- Base of a small robot arm on a vehicle's deck. Holds the first joint and houses the arm's controller.
- Datum: centre of the sole, z up.
- Deck: four M5 bolts on a 94 mm circle, at 45° to the axes, put in from above; two 4 mm dowels on the same circle, at 0° and 180°, standing 6 mm up.
- Joint cartridge: 70 mm in diameter, about 80 mm long with its electronics. A 73 mm rim stops it 2 mm below a seam at z = 137. Twelve radial M3 screws, 7.5 mm below the seam, hold it under a 6 mm rubber band. A 2 mm pin that stands out 1 mm sets its angle.
- Controller board: 74 mm in diameter, sockets downward, on three M2 posts on a 62 mm circle.
- Network socket block: 28 x 48 mm, centred at z = 52, with M3 screws at z = 39 and 68.
- Load: 120 N m tilting and 120 N m twisting, at peak. Spray and dust. 30 a year.

Nearly everything here is round about one axis, so I turn the foot from 6061-T6 bar: no pattern is needed for 30 a year, and the cartridge's bore comes out true.

The 107 mm sole surrounds the bolt circle. Above it the body narrows to 78 mm, which leaves a 4 mm wall round the 70 mm bore. A ledge from z = 24 to 32 divides the joint from a 78 mm cellar. The controller hangs from that ledge.

The arm swings all round, and tilting pulls hardest along a diagonal, where one M5 bolt takes 120 / 0.094 = 1280 N. In class 8.8 its proof load is 8.2 kN, so it holds. The heads sit on an 8 mm sole at the bottom of 10.5 mm flutes, so a key reaches them from above. A flute would leave only 1.25 mm of wall outside it at the sole, so I mill it open there.

One dowel enters a reamed hole and the other a 5 mm slot, which takes up the scatter of their distance. A milled flat, 4 mm from the bore, seats the socket block.

The part in build123d (millimetres):

```python
"""Foot."""

import math
from dataclasses import dataclass
from build123d import *

ARM_PCD = 94
ARM_BOLT_ANGLES = (45, 135, 225, 315)
DOWEL = (4, 12)  # diameter and length of the two under the foot
DOWEL_SEAT, DOWEL_SLOT = DOWEL[0] + 0.02, 5  # one dowel slides into a reamed hole, the other into a slot of this length


@dataclass(frozen=True)
class Size:
    """One size of joint cartridge. z = 0 is the seam between two links, and the output looks toward +z."""

    name: str
    d: float  # over the cartridge
    roller: tuple  # crossed roller bearing: bore, outside, width
    seal: tuple  # lip seal: bore, outside, width
    frame: int  # size of the strain wave set
    pcd: float  # of the circular spline
    cup: tuple  # flexspline: diameter, length, boss thickness
    spline_w: float
    out: tuple  # flexspline screws: thread, length, circle
    dowel: tuple  # three between flexspline and flange: diameter, length, circle
    bolt: float  # length of the M3 that tie the cartridge
    screws: int  # in each ring of M3
    motor: tuple  # stator outside, stator bore, rotor bore, stack, end winding
    ball: tuple  # rotor bearings: bore, outside, width
    tube: float  # cable tube
    seam: float  # pitch joint: the seam lies so far to the ear's side
    ear: float  # thickness of the ear
    nose: float  # radius on the barrel's end
    torque: tuple  # rated, peak
    speed: float
    clutch: tuple  # the brake's disc springs: outside, bore, thickness, how many are nested, free and fitted height
    star: tuple  # the brake's star: radii of its journal, root and tip
    phase: float  # over each motor lead: 2.5, 1.5 or 0.75 mm2 in PTFE
    way: float  # pitch joint: width of the cable way through the ear

    r = property(lambda s: s.d / 2)
    skin = property(lambda s: s.r + LINK_WALL)
    pilot = property(lambda s: s.pcd / 2 - 2.5)
    roller_z = property(lambda s: -1 - s.roller[2])
    spline_z = property(lambda s: s.roller_z - s.cup[1])
    ball_z = property(lambda s: s.spline_z - 2 - s.ball[2])
    stack_z = property(lambda s: s.ball_z + COIL_RECESS - 0.5 - s.motor[4] - s.motor[3])
    case_z = property(lambda s: s.stack_z - s.motor[4] - 0.5 - SEAT_SPIGOT)
    seat_z = property(lambda s: s.case_z - 2.5)
    rear_z = property(lambda s: s.seat_z + 1.5)
    spring_z = property(lambda s: s.seat_z - 0.3)
    washer_z = property(lambda s: s.spring_z - s.clutch[5])
    washer = property(lambda s: round(s.washer_z - s.star_z - STAR_T, 2))
    star_z = property(lambda s: s.seat_z - (SOLENOID_H + STAR_T) / 2)
    pilot_ball = property(lambda s: TAIL_BEARINGS[s.tube])
    shaft_z = property(lambda s: s.encoder_z + s.pilot_ball[2] + 0.3)
    encoder_z = property(lambda s: s.board_z + ENCODER_GAP)
    board_z = property(lambda s: s.seat_z - BRAKE_ROOM)
    back_z = property(lambda s: s.board_z - BOARD_T)
    tail_z = property(lambda s: s.back_z - ENCODER_GAP - ENCODER_T)
    depth = property(lambda s: 2.5 - s.seat_z)  # of the link's bore
    journal = property(lambda s: s.clutch[1] - 0.1)  # of springs and washer, on the brake hub
    out_floor = property(lambda s: s.out[1] + s.roller_z - s.cup[2])
    seat_pcd = property(lambda s: (s.d + s.motor[0]) / 2)
    ear_pcd = property(lambda s: s.d - 14)
    barrel = property(lambda s: TAIL_ROOM + CAST_WALL - s.seat_z - s.seam)
    lead = property(lambda s: (s.motor[0] + s.motor[1]) / 4)
    plug = property(lambda s: s.skin - s.nose - 1)
    studs = property(lambda s: [30 + k * 360 // s.screws for k in range(s.screws)])  # angles of the screws through tube and ear
    ties = property(lambda s: [a + 180 // s.screws for a in s.studs])  # and of those between them
    key = property(lambda s: 30 + 90 / s.screws)  # and of the pins that clock housing and flange


LARGE = Size("large", 70, (30, 55, 10), (40, 47, 4), 20, 62, (51, 17, 5), 8, (4, 20, 21), (4, 12, 23), 35, 12, (60, 42, 28, 16, 3.5), (15, 24, 5), 10, 19, 25, 17, (60, 120), 180,
             (27.7, 17.3, 0.4, 2, 1.4, 1), (11.5, 14.2, 16), 2.4, 19)
SEAMS = {1: 137, 3: 153, 5: 123, 7: 112}  # of each roll joint, from the foot's sole or the pitch axis before it
LINK_WALL = 4
CAST_WALL = 3.5
SEAM_GAP = 0.25
BAND_Z = 7.5
BAND_W = 6
BAND_DEPTH = 1
BAND_T = 1.2
STOP_RIM = 1.5
STOP_PLAY = 0.1
STOP_DEPTH = 2
CLOCK_PIN = (2, 5)
PIN_OUT = 1
PIN_PLAY = 0.05
HOUSING_PIN_Z = 4.2
STAR_T = 1.6
SOLENOID_H = 7.6
ENCODER_T = 1.5
ENCODER_GAP = 1.3
TAIL_BEARINGS = {10: (10, 15, 3), 8: (8, 12, 3.5)}
BOARD_T = 1.2
COIL_RECESS = 2
SEAT_SPIGOT = 1
BRAKE_ROOM = 9
TAIL_ROOM = 19
FOOT_R, FOOT_SOLE, FOOT_WAIST, FOOT_TOP, FLUTE_D, FLUTE_MOUTH = 53.5, 8, (44, 60), 120, 10.5, (10, 2.5)
FOOT_LEDGE = (27, 24, 32)
FOOT_CELLAR = 39
CONTROLLER_PCD = 62
PORT_BLOCK, PORT_BLOCK_Y, PORT_BLOCK_Z, PORT_BLOCK_SCREWS = (28, 48, 14), 39, 52, (-13, 16)
PITCH = {2: 0.4, 2.5: 0.45, 3: 0.5, 4: 0.7, 5: 0.8, 6: 1, 8: 1.25}
CLEAR = {2: 2.4, 2.5: 2.9, 3: 3.4, 4: 4.5, 5: 5.5, 6: 6.6, 8: 9}
SINK = {3: 5.6, 4: 8.96, 5: 11.2, 8: 17.92}  # heads: DIN 965 M3, ISO 10642 from M4


def sin(a):
    return math.sin(math.radians(a))


def cos(a):
    return math.cos(math.radians(a))


def tan(a):
    return math.tan(math.radians(a))


def polar(r, a):
    return r * cos(a), r * sin(a)


def circle_of(pcd, count, first=0):
    return [polar(pcd / 2, first + k * 360 / count) for k in range(count)]


def on_top(points, z):
    """Mouths of holes in a face that looks up."""
    return [Pos(x, y, z) for x, y in points]


def underneath(points, z):
    return [Pos(x, y, z) * Rot(180, 0, 0) for x, y in points]


def around(r, z, angles):
    """Mouths of radial holes."""
    return [Rot(0, 0, a) * Pos(r, 0, z) * Rot(0, 90, 0) for a in angles]


def note(p, kind, **what):
    """Keeps a feature with the piece, for its programs."""
    p.__dict__.setdefault("features", []).append({"kind": kind, **what})


def finished(p):
    part = p.part
    part.features = getattr(p, "features", [])
    return part


def outline(points, radius=0):
    """A face through the points; a third number is that corner's radius."""
    corners, path = [Vector(q[0], q[1]) for q in points], []
    for k, q in enumerate(points):
        r, here = q[2] if len(q) > 2 else radius, corners[k]
        back, on = (corners[k - 1] - here).normalized(), (corners[(k + 1) % len(points)] - here).normalized()
        half = back.get_angle(on) / 2
        path.append([here + back * (r / tan(half)), here + (back + on).normalized() * (r / sin(half) - r), here + on * (r / tan(half))] if r else [here])
    edges = []
    for last, this in zip(path[-1:] + path, path):
        if (this[0] - last[-1]).length > 1e-6:
            edges.append(Edge.make_line(last[-1], this[0]))
        if len(this) == 3:
            edges.append(Edge.make_three_point_arc(*this))
    face = Face(Wire(edges))
    return face if face.normal_at().Z > 0 else -face


def broken(points, edge):
    """The section with its square outside corners chamfered."""
    turning = sum(a[0] * b[1] - b[0] * a[1] for a, b in zip(points, points[1:] + points[:1]))
    points, out = points if turning > 0 else points[::-1], []
    for k, q in enumerate(points):
        here = Vector(q[0], q[1])
        back, on = Vector(*points[k - 1][:2]) - here, Vector(*points[(k + 1) % len(points)][:2]) - here
        if edge and len(q) == 2 and q[0] > 0 and on.cross(back).Z > 0 and abs(back.get_angle(on) - 90) < 1 and min(back.length, on.length) > 2.9 * edge:
            out += [tuple(here + way.normalized() * edge)[:2] for way in (back, on)]
        else:
            out.append(q)
    return out


def spun(points, edge=0, at=Location()):
    """A solid of revolution about z, from (radius, z) points."""
    return at * Solid.revolve(Plane.XZ * outline(broken(points, edge)), 360, Axis.Z)


def turn(p, points, edge=0.3):
    """Revolves a section of (radius, z) points, with lead-in chamfers."""
    section = outline(broken(points, edge))
    revolve(Plane.XZ * section, Axis.Z)
    note(p, "turn", section=section)


def groove(p, r0, r1, z0, z1):
    revolve(Plane.XZ * outline([(r0, z0), (r1 + 1, z0), (r1 + 1, z1), (r0, z1)]), Axis.Z, mode=Mode.SUBTRACT)
    note(p, "groove", r0=r0, r1=r1, z0=z0, z1=z1)


def drill(p, mouths, d, depth, tap=False, blind=False, sink=0, ream=False, flat=False, over=0.5, pitch=None):
    """Holes from the mouths down their -z. A tapped hole is drawn at its major diameter."""
    pitch = (pitch or PITCH[d]) if tap else 0
    core, deep = d - pitch, depth + 3 * pitch * blind
    head = [(0, over), (sink / 2 + over, over), (d / 2, (d - sink) / 2)] if sink else [(0, over), (d / 2, over)]
    foot = [(d / 2, -depth), *([(core / 2, -depth), (core / 2, -deep)] if tap else []), (0, -deep - (0 if flat else 0.3 * core))] if blind else [(d / 2, -depth - 0.5), (0, -depth - 0.5)]
    bit = spun(head + foot)
    add([mouth * bit for mouth in mouths], mode=Mode.SUBTRACT)
    note(p, "holes", mouths=mouths, d=d, core=core, depth=depth, deep=deep, tap=tap, pitch=pitch, blind=blind, sink=sink, ream=ream, flat=flat)


def tapped(p, mouths, m, depth, blind=False, over=0.5, pitch=None):
    drill(p, mouths, m, depth, tap=True, blind=blind, over=over, pitch=pitch)


def sunk(p, mouths, m, depth, over=0.5):
    drill(p, mouths, CLEAR[m], depth, sink=SINK[m], over=over)


def dowel_seats(p, mouths, depth, blind=False):
    """A reamed hole that places the piece, and a slot that clocks it. The slot points at the hole, and takes up the scatter of the dowels' distance."""
    drill(p, mouths[:1], DOWEL_SEAT, depth, blind=blind, ream=True)
    frame = Plane(mouths[1].position, x_dir=mouths[0].position - mouths[1].position, z_dir=Plane(mouths[1]).z_dir)
    with BuildSketch(frame) as slot:
        SlotOverall(DOWEL_SLOT, DOWEL_SEAT)
    extrude(slot.sketch, -depth, mode=Mode.SUBTRACT)
    note(p, "dowel slot", at=frame.location, depth=depth, blind=blind)


def oblong(x0, x1, y0, y1, radius=0):
    return outline([(x0, y0), (x1, y0), (x1, y1), (x0, y1)], radius)


def peg(d, z0, z1, at=Location(), mode=Mode.ADD):
    add(at * Pos(0, 0, z0) * Solid.make_cylinder(d / 2, z1 - z0), mode=mode)


def arm_bolts(at=(0, 0)):
    return [(at[0] + x, at[1] + y) for x, y in (polar(ARM_PCD / 2, a) for a in ARM_BOLT_ANGLES)]


def arm_dowels(at=(0, 0)):
    return [(at[0] + x, at[1] + y) for x, y in circle_of(ARM_PCD, 2)]


def pin_way(p, j, face, angle, pin_z):
    """The keyway for a clocking pin, down a bore from the seam at z = 0 of face."""
    half, depth, at = (CLOCK_PIN[0] + PIN_PLAY) / 2, pin_z + CLOCK_PIN[0] / 2 + 0.3, face * Rot(0, 0, angle)
    extrude(at * oblong(j.r - 2, j.r + PIN_OUT + half, -half, half, CLOCK_PIN[0] / 2), -depth, mode=Mode.SUBTRACT)
    note(p, "pin way", at=at, r=j.r, depth=depth)


def roll_frame(z):
    """The cartridge's frame, with its seam at this height: its +x looks toward the foot's -y."""
    return Pos(0, 0, z) * Rot(0, 0, -90)


PORT_FACE = Location(Plane((0, PORT_BLOCK_Y, PORT_BLOCK_Z), x_dir=(-1, 0, 0), z_dir=(0, 1, 0)))


def flute_mouth():
    """Opens a flute of the foot to the outside, down to its screw's seat. x runs down the foot."""
    width, corner = FLUTE_MOUTH
    return oblong(-FOOT_WAIST[1], -FOOT_SOLE, -width / 2, width / 2, corner)


j, top, stop, mouth = LARGE, SEAMS[1] - SEAM_GAP, SEAMS[1] - STOP_DEPTH, LARGE.r + STOP_RIM + STOP_PLAY
ledge, ledge_low, ledge_high = FOOT_LEDGE
with BuildPart() as p:
    turn(p, [(FOOT_CELLAR, 0), (FOOT_R, 0), (FOOT_R, FOOT_SOLE + 2, 20), (*FOOT_WAIST, 400), (j.skin, FOOT_TOP - 15, 100), (j.skin, top), (mouth, top), (mouth, stop), (j.r, stop),
             (j.r, ledge_high), (ledge, ledge_high), (ledge, ledge_low), (FOOT_CELLAR, ledge_low)], 0.4)
    groove(p, j.skin - BAND_DEPTH, j.skin, SEAMS[1] - BAND_Z - BAND_W / 2, SEAMS[1] - BAND_Z + BAND_W / 2)
    for at in on_top(arm_bolts(), 0):
        peg(FLUTE_D, FOOT_SOLE, top, at, Mode.SUBTRACT)
    for at in around(ARM_PCD / 2, 0, ARM_BOLT_ANGLES):
        extrude(at * flute_mouth(), FOOT_R, mode=Mode.SUBTRACT)
    extrude(PORT_FACE * oblong(-PORT_BLOCK[0] / 2 - 0.2, PORT_BLOCK[0] / 2 + 0.2, -PORT_BLOCK[1] / 2 - 0.2, PORT_BLOCK[1] / 2 + 0.2, 4.2), FOOT_R, mode=Mode.SUBTRACT)
    pin_way(p, j, roll_frame(SEAMS[1]), j.key, HOUSING_PIN_Z)
    drill(p, on_top(arm_bolts(), FOOT_SOLE), CLEAR[5], FOOT_SOLE)
    dowel_seats(p, underneath(arm_dowels(), 0), DOWEL[1] / 2 + 1, blind=True)
    sunk(p, [roll_frame(SEAMS[1]) * m for m in around(j.skin - BAND_DEPTH, -BAND_Z, j.studs)], 3, LINK_WALL - BAND_DEPTH, BAND_T)
    tapped(p, underneath(circle_of(CONTROLLER_PCD, 3, 30), ledge_low), 2, ledge_high - ledge_low)
    tapped(p, [PORT_FACE * Pos(0, y) for y in PORT_BLOCK_SCREWS], 3, PORT_BLOCK_Y - j.r)
    drill(p, [PORT_FACE], 9, PORT_BLOCK_Y - j.r + 0.6)

result = finished(p)
```
